- Base of a two-axis stage hung under a deck; 20 a year.
- Datum: the lower screw's line (y 0) and the cabinet's middle (x 0).
- Four pillars with 12 mm spigots: x ±342, y −166 and 194.
- Two 15 mm rails, 540 long, M4 at 60 pitch: y ±150, x −230 to 310.
- Screw supports at x 279, −209 and −272: M5 at y ±26, ±26, ±42; 6 mm dowels at y ±12, ±12, ±33.
- Three switches: M3 at y 36, x 224, 170, −184. Cable chain: M4 at x −86, y 242 and 270.
- It is lowered through a 790 × 640 mm opening.
- Moving load 100 N; sag at most 0.2 mm.
- Drips from above must reach a pan below. They fall from 40 holes of 10 mm: x −161 to 161 at 46 pitch, y −146 to 174 at 80 pitch.

Rails and screw must be parallel, or the slide binds. So one plate carries them all, and the rail grooves are cut in the same set-up as the dowel holes. Each groove is 1.5 mm deep and 0.5 mm wider than the rail, which is pushed against one flank and screwed down.

Aluminium 6061 keeps the plate near 10.5 kg, where steel would be over 30. It is faced on both sides, because sawn plate is not flat enough for rails, and anodised.

At 720 × 475 mm it reaches past the pillars and the chain's screws, and still passes the opening. Four windows, each 360 mm long, let drips through, one under each row of holes but the front one: 30 mm wide at y −66, 48 mm at y 0, 64 mm at y 97 and 30 mm at y 179. The 32 holes of these rows lie over a window, at least 5 mm inside its edge. With only two windows of 64 mm, one on either side of the screw, 24 of the 40 holes would drip onto the plate, the screw or the front rail, and the 8 at y −66 partly onto the plate.

The need is still missed at the other 8 holes. The front row, at y −146, drips onto the front rail, which the brief sets at y −150, and no window can cure that. The cure is to move the rail to y −106, midway between two rows, and to cut a fifth window, 360 × 30 mm, at y −146. But the beam that rides on the rails fits only if its front screw holes move the same 44 mm, so rail and beam must change together. The lead engineer must decide on that before the plate is made; until then the rail stays at y −150.

The windows leave 303 mm of width. At 14 mm thick, 100 N in the middle of the 684 mm span gives FL³/48EI = 0.14 mm of sag, within 0.2 mm. A fifth window would leave 273 mm, and the sag would be 0.15 mm.

The part in CadQuery (millimetres):

```python
"""Slide shelf, with its top face on z = 0.

The origin lies at the brief's x 272, y 0. The program's x and y, called s and t, run against the brief's x and y.
"""

import cadquery as cq

DOWEL_SEAT = 5.98
FREE_T, FIXED_S, FIXED_T, MOTOR_S, MOTOR_PLATE_T = 14, 470, 22, 550, 12
BLOCK_BOLT = 26
BLOCK_DOWEL = 12
MOTOR_BOLT = 42
MOTOR_DOWEL = 33
RAIL_L = 540
RAIL_PITCH = 60
RAIL_HOLES = [(k - 4) * RAIL_PITCH for k in range(9)]
SEAT_RELIEF = 0.5  # each rail is screwed down against the flank toward -t, its datum; the other flank stands clear
RAIL_SEAT, RAIL_SEAT_R = (RAIL_L + 12, 15 + SEAT_RELIEF, 1.5), 4  # the groove that lines a rail up with the screw's dowels
SENSOR_S, SENSOR_T = (36, 90, 444), -36  # limit, home, limit
CHAIN_HOLE_X = 10
X_CHAIN_HOLES = 28
SHELF_T = 14
SHELF_X = (-360, 360)
SHELF_Y = (-225, 250)
DRAIN_L, PLATE_R = 360, 8
DRAINS = [(-179, 30), (-97, 64), (0, 48), (66, 30)]  # t and width of the windows that let drips fall into the pan: one under each row of holes but the front one, which lies over a rail
PILLAR_SPIGOT = (12, 8)
PILLARS = [(a * 342, y) for a in (-1, 1) for y in (-200, 160)]
X_ZERO, X_SCREW_Y, X_RAIL_T, X_RAIL_S, X_CHAIN_Y = 272, -34, 150, 232, 222
BEAM_ACROSS = (-60, 120)
STEP_TOP = 36
PIN_T = 60
X_CHAIN_MOUTH = PIN_T - BEAM_ACROSS[1] - STEP_TOP
SIDES = (-1, 1)


def slab(w, h, r, thickness, at):
    """Rectangles with round corners, sunk from the top face."""
    return cq.Workplane("XY").pushPoints(at).rect(w, h).extrude(-thickness).edges("|Z").fillet(r)


BLOCK_PLACES = [(-FREE_T / 2, BLOCK_BOLT, BLOCK_DOWEL), (FIXED_S + FIXED_T / 2, BLOCK_BOLT, BLOCK_DOWEL), (MOTOR_S - MOTOR_PLATE_T / 2, MOTOR_BOLT, MOTOR_DOWEL)]
BLOCK_BOLTS = [(s, side * bolt) for s, bolt, _ in BLOCK_PLACES for side in SIDES]
BLOCK_DOWELS = [(s, side * dowel) for s, _, dowel in BLOCK_PLACES for side in SIDES]
SENSOR_HOLE = 12  # behind the sensing spot


def groove_middles(places):
    return [(s, t + SEAT_RELIEF / 2) for s, t in places]


def on_shelf(x, y):
    """A place given from the cabinet's middle, where the screw's line lies at y = -34, as s and t on the shelf."""
    return X_ZERO - x, X_SCREW_Y - y


X_RAILS = [(X_RAIL_S, side * X_RAIL_T) for side in SIDES]

shelf = slab(SHELF_X[1] - SHELF_X[0], SHELF_Y[1] - SHELF_Y[0], PLATE_R, SHELF_T, [on_shelf(sum(SHELF_X) / 2, sum(SHELF_Y) / 2)])
for t, wide in DRAINS:
    shelf = shelf.cut(slab(DRAIN_L, wide, PLATE_R, SHELF_T, [(X_ZERO, t)]))

# The grooves for the rails
shelf = shelf.cut(slab(*RAIL_SEAT[:2], RAIL_SEAT_R, RAIL_SEAT[2], groove_middles(X_RAILS)))

shelf = (
    shelf
    # The holes that a base needs for bearing blocks, motor plate and sensors
    .pushPoints(BLOCK_BOLTS).hole(5)
    .pushPoints(BLOCK_DOWELS).hole(DOWEL_SEAT)
    .pushPoints([(s + SENSOR_HOLE, SENSOR_T) for s in SENSOR_S]).hole(3)
    # Tapped holes for the rails and the chain
    .pushPoints([(s + d, t) for s, t in X_RAILS for d in RAIL_HOLES]).hole(4)
    .pushPoints([on_shelf(X_CHAIN_MOUTH + CHAIN_HOLE_X, X_CHAIN_Y + side * X_CHAIN_HOLES / 2) for side in SIDES]).hole(4)
    .pushPoints([on_shelf(*p) for p in PILLARS]).hole(PILLAR_SPIGOT[0])
)

result = shelf
```
